The right drive wheel of a robot vacuum cleaner hangs on this part, which also encloses its greased gears; distances run from the wheel's axis, along and square to the line of the gears, which rises by 8.7° to the rear, and sideways from the plane on which the motor sits. Behind the axis, in line, come two 2 mm gear pins at 18 and 36 mm and the motor at 49.5 mm (6.4 mm boss, M2.5 threads 8.5 mm above and below), with gears up to 29.6 mm across reaching 11.7 mm inward; a 12 mm bush for the axle lies from 1.8 mm inside to 4.2 mm outside, and the wheel loads it with up to 13 N, 10.5 mm outside. It swings on a 3 mm pin, 64.0 mm behind and 11.3 mm below, between walls 16.2 mm inside and 22.0 mm outside, while a spring of 0.8 mm wire pulls level forward with 17 N, 7 mm inside, at a point 73.9 mm behind and 19.5 mm above. When the wheel drops, by 22° at most, a peg on the lever's outer side meets a stop 0.8 to 4.6 mm outside and a switch's lever 7.6 to 9.3 mm outside. A cover closes the gear case from inside with three 2.2 mm tapping screws, one 18.6 mm ahead of the axis and two 33 mm behind it, 13.7 mm above and below; 50,000 a year.

Arm and gear case are one ABS moulding, so one piece sets the gear centres. The case is 11.8 mm deep, with a 1.8 mm face and 1.7 mm side walls. It leaves about 0.6 mm round the largest gears.

The wheel's load is off to one side and tries to twist the arm on its pin. The pivot hub therefore fills the room between the walls, 37.4 mm long; with 0.2 mm of play in the bore the arm can tilt by only 0.3°. Moulded bores need draft, which would leave pin and bush loose at one end, so both are cored small, then drilled and reamed.

A lever rises to the spring. Its peg is 5 mm thick at the root: 17 N × 4 mm / 12.3 mm³ = 5.5 MPa, low enough for a lasting load. The hook lies on a 3.2 mm neck, behind a 0.9 mm lip that keeps it from slipping off.

CAD program (build123d, mm):

```python
"""Right swing arm, mirrored from the left one. The origin lies on the wheel's axis, in the plane on which the motor sits; x runs back along the gears, y down, z outward.
AXLE, PIVOT and LEVER_TIP are places (x, z) in the robot, x forward and z up from the floor; names in _Y are distances from the robot's middle."""

import math
from functools import cache
from build123d import *

THIN = 1.7
DRAFT = 0.7
PIN_DRAFT = 0.55
COVE = 0.9
RIB_COVE = 0.6
GATE_POCKET = 0.6  # room for the vestige of a neighbour's gate
PILOT = 2.3
BOSS = 6
SMALL_PILOT = 1.7
SMALL_BOSS = 4.8
PIN_GRIP = 0.025
R = 145
AXLE_X = 12
WHEEL_D = 65
AXLE = (AXLE_X, WHEEL_D / 2)
STAGES = [(0.5, 12, 42), (0.6, 12, 48), (0.6, 12, 48)]  # module, pinion, wheel; from the motor on
SPANS = [m * (a + b) / 2 for m, a, b in STAGES]
SECOND_U, FIRST_U, MOTOR_U = SPANS[2], SPANS[2] + SPANS[1], sum(SPANS)
ARM_Y, ARM_TILT = 98.5, 8.7
PLATE, CASE_DEPTH, CASE_R, CASE_MOTOR_R = 1.8, 11.8, 17.2, 13.2
CASE_LUGS = [(-18.6, 0), (33, -13.7), (33, 13.7)]
GEAR_HUB = 8
GEAR_LAND = 4.4
GEAR_PIN = 2
AXLE_D = 8
AXLE_BUSH = (AXLE_D, 12, 6)
PIVOT = (-53, 31)
PIVOT_D = 3
LEVER_TIP, LEVER_PEG = (-55, 63), 5
SPRING_Y = 91.5
SPRING_WIRE = 0.8
NECK_D, NECK_L, NECK_AFT, NECK_SEAT = 3.2, 1.4, 1.8, 3.1  # the neck for the spring's hook; its axis and its seat lie so far behind the lever's tip
LIP, LIP_W, LIP_T, LIP_STEEL = 0.9, 1.6, 1.5, 7  # the lip that keeps the hook on, and the width of the mould's finger under it
HOUSING = (-62.3, 48, 80.5, 122.3)
NOTCH_DRAFT = 3
DROP_SWITCH_Y = 111.2
WHEEL_MOTOR = dict(d=24.4, length=30.8, boss=(6.4, 1.7), screws=8.5, shaft=(2, 7.5))  # 370 size
MOTOR_SCREW = 2.5
SIDES = (1, -1)  # above and below the motor's axis
CUT = Mode.SUBTRACT


def tan(degrees):
    return math.tan(math.radians(degrees))


def turned(point, degrees, about=(0, 0)):
    c, s, x, y = math.cos(math.radians(degrees)), math.sin(math.radians(degrees)), point[0] - about[0], point[1] - about[1]
    return about[0] + c * x - s * y, about[1] + s * x + c * y


def rect(x0, x1, y0, y1, r=0, grow=0):
    with BuildSketch() as s:
        with Locations(((x0 + x1) / 2, (y0 + y1) / 2)):
            Rectangle(abs(x1 - x0) + 2 * grow, abs(y1 - y0) + 2 * grow)
        if r:
            fillet(s.vertices(), r)
    return s.sketch


def pad(at, length, width, r=0, grow=0):
    return rect(at[0] - length / 2, at[0] + length / 2, at[1] - width / 2, at[1] + width / 2, r, grow)


def disc(d, at=(0, 0)):
    with BuildSketch() as s:
        with Locations(at):
            Circle(d / 2)
    return s.sketch


def discs(d, places):
    return [disc(d, at) for at in places]


def hull(circles, grow=0):
    """The outline stretched round circles (x, y, radius), which are listed counter-clockwise."""
    rim = lambda c, angle: (c[0] + (c[2] + grow) * math.cos(angle), c[1] + (c[2] + grow) * math.sin(angle))
    pairs = list(zip(circles, [*circles[1:], circles[0]]))
    normals = [math.atan2(b[1] - a[1], b[0] - a[0]) - math.acos((a[2] - b[2]) / math.dist(a[:2], b[:2])) for a, b in pairs]
    with BuildSketch() as s:
        with BuildLine():
            for (a, b), start, end in zip(pairs, normals, [*normals[1:], normals[0]]):
                Line(rim(a, start), rim(b, start))
                ThreePointArc(rim(b, start), rim(b, start + (end - start) % math.tau / 2), rim(b, end))
        make_face()
    return s.sketch


def drawn(outline, start, end, taper=DRAFT, along="z", r=0):
    """An outline extruded from start to end, narrowing by the taper; r rounds the end's edges. It lies in (x, y), (y, z) or (x, z) for along z, x or y."""
    plane, way = {"z": (Plane.XY, 1), "x": (Plane.YZ, 1), "y": (Plane.XZ, -1)}[along]
    base, up = plane.offset(way * start), math.copysign(1, way * (end - start))
    pull = Plane(base.origin, z_dir=base.z_dir * up)
    solid = extrude(base * outline, abs(end - start), dir=pull.z_dir, mode=Mode.PRIVATE).solid()
    solid = solid.draft([f for f in solid.faces() if abs(f.normal_at().dot(pull.z_dir)) < 0.5], pull, taper) if taper else solid
    return solid.fillet(r, solid.faces().sort_by(Axis(pull.origin, pull.z_dir))[-1].edges()) if r else solid


def rooted(solid, foot, top, r):
    """A wall, rib or boss that stands on the level foot, with its root rounded into that floor."""
    floor = drawn(rect(-2 * R, 2 * R, -2 * R, 2 * R), foot, foot - math.copysign(2, top - foot), 0)
    joined = (floor + solid).solid()
    root = joined.edges().filter_by(Plane.XY).filter_by_position(Axis.Z, foot - 0.01, foot + 0.01)
    return joined.fillet(r, [edge for edge in root if edge.length < 4 * R - 1]) - floor


def walls(outlines, foot, top, root=COVE, taper=DRAFT, r=0):
    """Adds drafted walls, ribs or bosses with rounded roots to the part in hand."""
    add([rooted(drawn(outline, foot, top, taper, r=r), foot, top, root) for outline in (outlines if isinstance(outlines, list) else [outlines])])


def round_roots(part, axis, level, r=COVE):
    """Rounds the roots of all that stands free on the face at this level of the part in hand."""
    face = part.faces().filter_by(axis).filter_by_position(axis, level - 0.01, level + 0.01).sort_by(SortBy.AREA)[-1]
    fillet([edge for ring in face.inner_wires() for edge in ring.edges()], r)


def prism(outlines, start, end, taper=DRAFT, along="z", mode=Mode.ADD, r=0):
    """Adds drafted extrusions to the part in hand, or cuts them from it."""
    add([drawn(outline, start, end, taper, along, r) for outline in (outlines if isinstance(outlines, list) else [outlines])], mode=mode)


def bore(d, places, start, end, along="z"):
    prism(discs(d, places), start, end, 0, along, CUT)


def bosses(places, foot, top, d=BOSS, along="z"):
    """Drafted bosses that measure d at the top."""
    prism(discs(d + 2 * abs(top - foot) * tan(DRAFT), places), foot, top, along=along)


def pilots(places, top, bottom, d=PILOT, along="z"):
    """Drafted pilot holes with a lead-in."""
    prism(discs(d, places), top, bottom, PIN_DRAFT, along, CUT)
    prism(discs(d + 0.8, places), top, top + math.copysign(0.45, bottom - top), 45, along, CUT)


def mirrored(part, plane=Plane.XZ):
    with BuildPart() as p:
        add(part)
        mirror(about=plane, mode=Mode.REPLACE)
    return p.part


def in_arm(point):
    """A place (x, z) of the robot in the left arm's frame."""
    return turned((AXLE[0] - point[0], point[1] - AXLE[1]), -ARM_TILT)


LIP_Z, ON_LEVER_TIP = SPRING_Y - SPRING_WIRE / 2 - ARM_Y, Pos(*in_arm(LEVER_TIP)) * Rot(0, 0, -ARM_TILT)
MOTOR_SCREWS = [(MOTOR_U, side * WHEEL_MOTOR["screws"]) for side in SIDES]
GEAR_PINS = [(FIRST_U, 0), (SECOND_U, 0)]
PIVOT_ENDS, PIVOT_BORE, BUSH_SEAT = (HOUSING[2] + PLATE + 0.4 - ARM_Y, HOUSING[3] - PLATE - 0.4 - ARM_Y), PIVOT_D + 0.2, AXLE_BUSH[1] - 0.05


def gate_groove(at, face, way):
    floor = face + way * GATE_POCKET
    return drawn(disc(GEAR_HUB + 0.6, at), face, floor, 5) - drawn(disc(GEAR_LAND, at), face, floor, -5)


def case_outline(grow=0):
    rear, low, high = [(*at, SMALL_BOSS / 2 + 0.4) for at in CASE_LUGS]
    axle, second = (0, 0, CASE_R), (SECOND_U, 0, CASE_R)
    return hull([rear, axle, second, low, (MOTOR_U, 0, CASE_MOTOR_R), high, second, axle], grow)


def under_lip():
    """Steel that passes the lever's rim, and forms the hook's seat and the inner face of its lip."""
    return ON_LEVER_TIP * drawn(pad((NECK_SEAT + LIP_STEEL / 2, 0), LIP_STEEL, LIP_STEEL, 2), LIP_Z, PIVOT_ENDS[1], -NOTCH_DRAFT)


@cache
def make_left_arm(drilled=True):
    """Swing arm and gear case. The pivot's bore and the bush's seat are cored with draft, then drilled and reamed."""
    pivot, tip, boss = in_arm(PIVOT), in_arm(LEVER_TIP), AXLE_BUSH[2] - PLATE
    inner, outer = PIVOT_ENDS
    with BuildPart() as p:
        prism(case_outline(), 0, -CASE_DEPTH)
        prism(hull([(*pivot, 4.6), (*tip, 3.2), (MOTOR_U + 2, 0, 10)]), 0, -3)  # spring lever
        prism(case_outline(-THIN), -CASE_DEPTH, -PLATE, mode=CUT, r=COVE)
        prism(discs(6.3, MOTOR_SCREWS), -PLATE - COVE, -PLATE, mode=CUT)  # seats of the washers
        bosses(CASE_LUGS, -PLATE, -CASE_DEPTH, SMALL_BOSS)
        pilots(CASE_LUGS, -CASE_DEPTH, -PLATE - 1, SMALL_PILOT)
        walls(disc(AXLE_BUSH[1] + 4.1), 0, boss)
        prism(disc(PIVOT_D + 3.6, pivot), 0, inner)
        walls(disc(PIVOT_D + 3.6, pivot), 0, outer)
        walls(disc(LEVER_PEG, tip), 0, DROP_SWITCH_Y - 2.2 - ARM_Y, RIB_COVE, PIN_DRAFT)  # meets the stop and the drop switch
        round_roots(p, Axis.Z, -3)
        # The spring's peg: a shoulder, the neck for the hook, and its lip
        walls(disc(LEVER_PEG, tip), -3, LIP_Z + NECK_L, RIB_COVE, PIN_DRAFT)
        prism(ON_LEVER_TIP * disc(NECK_D, (NECK_AFT, 0)), -3, LIP_Z - LIP_T, PIN_DRAFT)
        prism(ON_LEVER_TIP * rect(NECK_AFT, NECK_SEAT + LIP, -LIP_W / 2, LIP_W / 2, 0.3), LIP_Z, LIP_Z - LIP_T)
        add(under_lip(), mode=CUT)
        if drilled:
            bore(PIVOT_BORE, [pivot], inner, outer)
            bore(BUSH_SEAT, [(0, 0)], -PLATE, boss)
        else:
            for end in PIVOT_ENDS:
                prism(disc(PIVOT_D, pivot), end, 0, mode=CUT)
            prism(disc(BUSH_SEAT - 0.4), boss, -PLATE, mode=CUT)
        prism(disc(AXLE_BUSH[1] + 0.9), boss, boss - 0.8, 45, mode=CUT)
        bore(GEAR_PIN - PIN_GRIP, GEAR_PINS, -PLATE, 0)
        add(gate_groove((FIRST_U, 0), -PLATE, 1), mode=CUT)
        bore(WHEEL_MOTOR["boss"][0] + 0.1, [(MOTOR_U, 0)], -PLATE, 0)
        bore(MOTOR_SCREW + 0.3, MOTOR_SCREWS, -PLATE, 0)
    return p.part


@cache
def make_right_arm(drilled=True):
    return mirrored(make_left_arm(drilled))


result = make_right_arm()
```
